- Sits between the two ball bearings of a track wheel and passes the axle's clamp force from one inner ring to the other.
- Bearings: 20 × 47 × 14 mm, sealed, with their facing sides 62 mm apart. The inner ring's shoulder is about 28.6 mm across.
- Axle: an M20 bolt, pushed through after the wheel is assembled and tightened to 150 N m, about 38 kN.
- Hub bore between the bearings: 40 mm. The hub turns and the spacer stands still. One of the hub's bearing seats is 0.4 mm deeper, so that the spacer, not the hub's shoulder, places that bearing.
- Until the axle is in, the spacer must stay near enough to centre for the bolt to find it.
- Made for 400 machines a year with six wheels each: 2,400.

The length is the function: 62 mm, so that the nut clamps ring, spacer and ring solid and the balls see none of it. I turn it from S235 bar and zinc plate it.

The ends are 28 mm across, just under the inner ring's shoulder, so they cannot touch the seal or the outer ring. The bore is 20.5 mm for the M20 shank. With 0.3 mm chamfers the end face has 240 mm², but the inner ring has a corner of 1 to 1.5 mm at its bore, so the two touch only from 22 or 23 mm outward, on 210 to 174 mm². There 38 kN gives about 180 to 220 MPa, just below the 225 MPa yield of S235 in 40 mm bar.

A plain tube would drop 6 mm in the 40 mm bore and block the bolt. A collar in the middle, 38.6 mm across and 16 mm long, limits the drop to 0.7 mm and still clears the turning hub. The part is symmetrical, so it cannot go in the wrong way round.

CAD program (CadQuery, mm):

```python
"""Bearing spacer."""

import cadquery as cq

HUB_BORE = 40
BEARING_Y = 31
SPACER_D = 28
SPACER_BORE = 20.5
SPACER_GAP = 0.7


def spacer_section(nose, collar, collar_d, body_d, length, edge=0.3):
    """The nose at z = 0 bears on the bearing's inner ring only; the collar, from z = nose, holds the spacer on the hub's axis until the axle is in."""
    a, b, c, d = SPACER_BORE / 2, SPACER_D / 2, collar_d / 2 - SPACER_GAP, body_d / 2
    return [(a + edge, 0), (b - edge, 0), (b, edge), (b, nose), (c - edge, nose), (c, nose + edge), (c, nose + collar - edge), (c - edge, nose + collar), (d, nose + collar),
            (d, length - edge), (d - edge, length), (a + edge, length), (a, length - edge), (a, edge)]


BEARING_SPACER = spacer_section(BEARING_Y - 8, 16, HUB_BORE, SPACER_D, 2 * BEARING_Y)

result = cq.Workplane("XZ").polyline(BEARING_SPACER).close().revolve(360, (0, 0, 0), (0, 1, 0))
```
